A robot arm stands on a steel shelf with a back plate and two upright side plates. Under a sideways arm the side plates are loaded unequally, one up and one down. This part ties them together below the shelf.

- The side plates are 216 mm apart and reach 31 mm forward of the back plate's front face.
- Screws with 22.5 mm heads lie in the back plate at 85 and 160 mm above its lower edge, and must stay reachable from the front.
- The arm's moment peaks at 430 N m, which puts about 1.8 kN into each side plate.
- All neighbours are mild steel.
- Needed: 100 a year.

A flat bar across the gap is enough, because it only has to keep two plates parallel. It is laser-cut from 10 mm S235, which welds to its neighbours without trouble, and is coated with the finished shelf.

Its length is the full 216 mm between the side plates, so both ends and the long rear edge can be welded. The depth is 25 mm. That leaves 6 mm of side plate in front of it as a ledge for the end welds.

Between the two rows of screw heads there are about 52 mm of height. A 10 mm rib takes little of that and leaves room for the key and the weld beads. It has no holes or bends.

The part in CadQuery (millimetres):

```python
"""Shelf rib. The front is -x, and the back plate's front face is x = -195. z = 0 is the rib's underside, which lies 115 mm above the back plate's lower edge."""

import cadquery as cq

TOWER_FRONT = -180
CARRIAGE_HALF = 128
SHELF_T = 15
GUSSET_T = 20
GUSSET_DEPTH = 46

BETWEEN_GUSSETS = CARRIAGE_HALF - GUSSET_T


def make_shelf_rib():
    x0, x1 = TOWER_FRONT - GUSSET_DEPTH + 6, TOWER_FRONT - SHELF_T
    return (
        cq.Workplane("XY")
        .center((x0 + x1) / 2, 0)
        .rect(x1 - x0, 2 * BETWEEN_GUSSETS)
        .extrude(10)
    )


result = make_shelf_rib()
```
